A hollow cast frame in a test table has a hand hole in the back of each of its four diagonals, through which fitters tie cables. Each hole needs a cover, so 16 a year.

The hole is 116 × 60 mm with 20 mm corner radii. Around it the casting is flat, about 100 mm wide at the middle of the hole and at least 170 mm long. Two M5 threads are tapped on the hole's long centre line, 68 mm either side of its middle.

The frame spins at up to 600 deg/s with the cover about 0.3 m from the axis. The cover keeps loose cables in and fingers out, and it doesn't have to seal. It comes off only for service, indoors, and it should match the painted frame.

The cover only closes a hole, so it is a flat 3 mm sheet. It measures 156 × 90 mm and overlaps the opening by 20 mm at the ends and 15 mm at the sides, while staying on the flat part of the casting.

The two 5.5 mm screw holes lie at ±68 mm, midway between the hand hole's edge at 58 and the cover's at 78. The corners have a 12 mm radius, since hands work near them.

In aluminium 5052-H32 it weighs 0.11 kg. At 10.5 rad/s the pull is 0.11 × 0.3 × 110 = 4 N, so two M5 button heads are ample.

Sixteen a year justify no tool: the blank is laser-cut with its holes in one go, tumbled to take off the burr, and painted like the frame. It needs no bend and no gasket.

CAD program (CadQuery, mm):

```python
"""Middle arm cover."""

import cadquery as cq

CLEARANCE = {4: 4.5, 5: 5.5, 6: 6.6, 8: 9, 10: 11, 12: 13.5, 16: 17.5, 20: 22}

MIDDLE_ARM_COVER = (156, 90, 3)
MIDDLE_ARM_SCREWS = [(-68, 0), (68, 0)]  # ISO7380 M5x12

size = MIDDLE_ARM_COVER
radius = 12

result = (
    cq.Workplane("XY")
    .box(*size, centered=(True, True, False))
    .edges("|Z")
    .fillet(radius)
    .faces(">Z")
    .workplane(origin=(0, 0, size[2]))
    .pushPoints(MIDDLE_ARM_SCREWS)
    .hole(CLEARANCE[5])
)
```
